- Last gear of a chain hoist: it turns the pocket wheel's shaft, and the load hangs on its teeth.
- Datum: outer face of the shaft's bearing, z toward the shaft's free end, mm.
- Shaft: ground seat of diameter 49 at z = 0 to 5.5; involute splines, module 1.5, 30 teeth, at z = 21 to 42; then a circlip.
- Pinion: 12 straight teeth, module 2.5, 20°, profile shift +0.4, at z = −5 to 43. Centre distance 100, ratio 12:68.
- Torque: 935 N·m at 26 rpm, 1.4 times that when the overload clutch slips, and 3,740 N·m once before breaking. The load always pulls the gear clockwise, seen from the shaft's free end.
- Room: radius 88, z = −6 to 43. The bearing's boss, a ring 90 inside and 106 outside, stands in it up to z = 8.5.
- Splash oil must reach the bearing behind the gear.
- 3,000 a year.

The teeth carry 935 N·m / 85 mm = 11 kN. Spread over a 46 mm face, that is 239 N per mm. I estimate the flank stress at 1,330 MPa, so the gear is hobbed from 20MnCr5 and case-hardened. Life and breaking torque are to be tested.

The load spreads so evenly only if the teeth allow for the shafts, which tilt under it and part the flanks toward the shaft's free end. Straight teeth, as drawn, would bear at the bearing's end alone. They must be hobbed 0.1° askew, left-handed, so that the loaded flanks stand 0.08 mm nearer the pinion's at the free end, and crowned by 0.012 mm. Both are too small to draw.

68 teeth of module 2.5 with a shift of −0.4 suit the pinion at 100 mm. The tips measure 173 mm and stay inside the room.

The bearing's boss stands where a solid gear would be. So an 8 mm web lies between hub and rim, 6.5 mm beyond the boss, and the rim reaches back over it. That keeps the tooth load close to the bearing. Six 25 mm holes in the web let oil through.

The splines need play, so a ground 49 mm bore beside them centres the gear. They press with 935 N·m / 22.5 mm = 41.6 kN on 30 × 2.25 × 20 mm², or 31 MPa if all teeth bear.

The blank is forged with its web, which saves turning out both recesses.

The part in CadQuery (millimetres):

```python
"""Load gear. The brief's z = 0, the bearing's outer face, lies here at z = 75 (JOURNAL_END)."""

from math import acos, cos, degrees, pi, radians, sin, tan
import cadquery as cq

SLOW_M = 2.5
SLOW_GEAR = 68
SHIFT, BACKLASH = 0.4, 0.08
SECOND_GEAR = (SLOW_M, SLOW_GEAR, -SHIFT)
WHEEL_SPLINE = (1.5, 30)
SPLINE_PLAY, SPLINE_BACKLASH = 0.04, 0.1  # over the tips, and further on the flanks for what hardening moves
BEARINGS = {"6210": (50, 90, 20)}
WHEEL_BEARING_AT = 55
LOAD_GEAR = (71, 117)
JOURNAL_END = WHEEL_BEARING_AT + BEARINGS["6210"][2]
PILOT_D = 49
PILOT_END = 81
LOAD_HUB_D = 60
LOAD_HUB_FACE = JOURNAL_END + 0.1
LOAD_WEB = (90, 98)
WEB_HOLES, WEB_HOLE_D, WEB_HOLE_R = 6, 25, 52  # they let oil through the load gear to the bearing behind it


def polar(r, angle):
    return r * cos(radians(angle)), r * sin(radians(angle))


def toothed(flank, root, teeth):
    """A toothed section; the flank is (radius, half the tooth's angle) from foot to tip."""
    (start, foot), (tip, _), step = flank[0], flank[-1], 360 / teeth
    section = cq.Workplane("XY").moveTo(*polar(start, -foot))
    for middle in (step * k for k in range(teeth)):
        rise, fall = ([polar(r, middle + side * a) for r, a in flank] for side in (-1, 1))
        section = (
            section.spline(rise[1:], includeCurrent=True)
            .threePointArc(polar(tip, middle), fall[-1])
            .spline(fall[-2::-1], includeCurrent=True)
        )
        if root < start:
            section = section.lineTo(*polar(root, middle + foot))
        section = section.threePointArc(polar(root, middle + step / 2), polar(root, middle + step - foot))
        if root < start:
            section = section.lineTo(*polar(start, middle + step - foot))
    return section.close()


def involute(module, teeth, shift=0, backlash=BACKLASH):
    """The section of a 20 degree gear, with a tooth on +x."""
    pressure = radians(20)
    pitch = module * teeth / 2
    base, tip, root = pitch * cos(pressure), pitch + module * (1 + shift), pitch - module * (1.25 - shift)
    half = (pi / 2 + 2 * shift * tan(pressure)) / teeth - backlash / 2 / pitch + tan(pressure) - pressure
    start = max(base, root)
    radii = [start + (tip - start) * (k / 5) ** 1.5 for k in range(6)]
    return toothed([(r, degrees(half - tan(acos(base / r)) + acos(base / r))) for r in radii], root, teeth)


def minor_d(module, teeth):
    """The bore of a splined hub, which clears the fillets at the shaft's roots."""
    return round(2 * module * (teeth - 1)) / 2


def splined_bore(module, teeth, shift=0):
    return involute(module, teeth, shift + SPLINE_PLAY / module, backlash=BACKLASH - SPLINE_BACKLASH)


def turned(profile):
    """Revolves (radius, z) points about z."""
    return cq.Workplane("XZ").polyline(profile).close().revolve(360, (0, 0, 0), (0, 1, 0))


def load_gear_recess(face, web, floor):
    """Forged in both faces, between hub and rim."""
    hub = LOAD_HUB_D / 2
    recess = turned([(hub, face), (hub + 2.5, web), (71.5, web), (74, face)])
    return recess.faces(floor).edges("%CIRCLE").fillet(5)


def load_gear_bore():
    """The pilot's seat, and the bore that is broached."""
    pilot, minor, step = PILOT_D / 2, minor_d(*WHEEL_SPLINE) / 2, PILOT_END + 2
    return turned([
        (0, LOAD_HUB_FACE),
        (pilot + 0.5, LOAD_HUB_FACE),
        (pilot, LOAD_HUB_FACE + 0.5),
        (pilot, step),
        (minor, step),
        (minor, LOAD_GEAR[1] + 1),
        (0, LOAD_GEAR[1] + 1),
    ])


width = LOAD_GEAR[1] - LOAD_GEAR[0]
face_plane = cq.Workplane("XY", origin=(0, 0, LOAD_GEAR[0]))

hub_relief = face_plane.circle(LOAD_HUB_D / 2 + 4).extrude(LOAD_HUB_FACE - LOAD_GEAR[0])
web_holes = face_plane.polarArray(WEB_HOLE_R, 0, 360, WEB_HOLES).circle(WEB_HOLE_D / 2).extrude(width)
spline = splined_bore(*WHEEL_SPLINE).extrude(LOAD_GEAR[1] - JOURNAL_END).translate((0, 0, JOURNAL_END))

result = (
    involute(*SECOND_GEAR)
    .extrude(width)
    .translate((0, 0, LOAD_GEAR[0]))
    .cut(hub_relief)
    .cut(load_gear_recess(LOAD_GEAR[0] - 2, LOAD_WEB[0], ">Z"))
    .cut(load_gear_recess(LOAD_GEAR[1] + 2, LOAD_WEB[1], "<Z"))
    .cut(web_holes)
    .cut(load_gear_bore())
    .cut(spline)
)
```
